A hand exoskeleton has an outer metal wing and an inner plastic shell that lies against the hand. Two studs tie them together.

Along the stud, from the wing's outer face inward:
- wing, 3 mm, hole 4.3 mm;
- loose spacer, 4 mm, hole 4.3 mm;
- floor of the shell's boss, 2 mm, hole 4.3 mm;
- an M4 nut, 3.2 mm high, which cannot turn in its pocket.

The tip may pass the nut by 1 mm at most, because skin lies beyond. Either stud may have to take the whole 25 N of a pressing hand, across its axis. It is tightened from outside with an ordinary spanner. 200 a year.

The nut is held in its pocket, so the stud itself has to be turned. I make it from hexagon brass bar and leave the hexagon standing as a flange, 9 mm across flats and 2.2 mm thick. It takes the spanner and bears on the wing.

The stack measures 3 + 4 + 2 + 3.2 = 12.2 mm. A 13 mm M4 shank fills the nut and stands 0.8 mm past it, inside the limit.

Strength does not decide anything here: 25 N at the boss's floor, 5 mm from the wing, gives 125 N mm, or about 41 MPa in the thread's 3.14 mm core. M4 suits the holes, and brass turns and threads quickly without needing a finish.

Outside the flange the stud has a neck of 5 mm diameter, 3.4 mm long, and a 7.5 mm head. Both ends are chamfered by 0.5 mm.

The part in CadQuery (millimetres):

```python
"""Wing stud."""

import math

import cadquery as cq

M4 = 4
WING_STUD_SHANK = 13
STUD_FLANGE, STUD_GROOVE, STUD_HEAD = (9, 2.2), (5, 3.4), (7.5, 2)  # width, length; the flange is a hexagon
shank = WING_STUD_SHANK

flats, height = STUD_FLANGE
part = (
    cq.Workplane("XY")
    .circle(M4 / 2)
    .extrude(-shank)
    .faces(">Z")
    .workplane()
    .polygon(6, flats / math.cos(math.pi / 6))
    .extrude(height)
)
for d, length in (STUD_GROOVE, STUD_HEAD):
    part = part.faces(">Z").workplane().circle(d / 2).extrude(length)

result = part.faces("<Z or >Z").edges().chamfer(0.5)
```
